Controls on the side of a driverless vehicle must not be torn off by racks that it passes. This part sets one control back into the wall; two hold emergency stop buttons and one holds the main switch.

- Wall: 1.5 mm DC01, with an opening 58 mm square, corners R3.
- Every control needs a 22.3 mm hole in the middle of the opening.
- Stop button: legend ring 54 mm across, on a flat seat; its head tops out 20.8 mm above that seat and may stand out of the wall by 6 mm at most.
- Main switch: its knob tops out 16 mm above the seat and must not stand out at all.
- Load: a slap of the palm, about 200 N.
- One design for all three places, painted with the wall; 450 a year.

The two controls fix the depth between them. The knob needs 16 mm at least, and the stop button 14.8 mm at least. At 16 mm the knob is flush and the button stands out 4.8 mm, where a palm still finds it.

At 450 a year a drawing tool isn't worthwhile, so I cut a cross from 1.5 mm DC01 and fold up its four sides. The material matches the wall, for welding and paint.

Inside, the box measures 58 mm, like the opening. The bends' 1.5 mm inner radius leaves a flat floor of 55 mm for the 54 mm legend. The sides end 14.5 mm above the floor, against the back of the wall, and are welded there. A slap pulls on those welds, and 200 N are little for them. Neighbouring sides stop 0.2 mm short of each other's planes, so they fold without jamming.

The model, in FreeCAD:

```python
"""Stop cup. A folded box behind the wall's opening. Origin: the middle of its floor, z outward."""

import FreeCAD as App
import Part
from FreeCAD import Vector

SHELL_T = 1.5
CUP_W = 58
CUP_DEPTH = 16
BUTTON_HOLE = 22.3


def rounded_block(half_width, half_length, bottom, top, radius):
    """Block along y with its two long bottom edges rounded."""
    block = Part.makeBox(2 * half_width, 2 * half_length, top - bottom,
                         Vector(-half_width, -half_length, bottom))
    edges = [e for e in block.Edges
             if abs(e.CenterOfMass.y) < 1e-6 and abs(e.CenterOfMass.z - bottom) < 1e-6]
    return block.makeFillet(radius, edges)


t, reach, flat = SHELL_T, (CUP_W + SHELL_T) / 2, CUP_W / 2 - SHELL_T

# Sheet of thickness t, with inside radii of t
outside = rounded_block(reach + t / 2, flat, -t, CUP_DEPTH - t, 2 * t)
inside = rounded_block(reach - t / 2, flat, 0, CUP_DEPTH - t, t)
bent = outside.cut(inside)

wall = Part.makeBox(t, CUP_W - 0.4, CUP_DEPTH - 2 * t,
                    Vector(reach - t / 2, -(CUP_W - 0.4) / 2, t))
walls = [wall.rotated(Vector(0, 0, 0), Vector(0, 0, 1), angle) for angle in (0, 90, 180, 270)]

cup = bent.multiFuse([bent.rotated(Vector(0, 0, 0), Vector(0, 0, 1), 90)] + walls)
cup = cup.removeSplitter()
cup = cup.cut(Part.makeCylinder(BUTTON_HOLE / 2, 3 * t, Vector(0, 0, -2 * t)))

result = cup
Part.show(result)
```
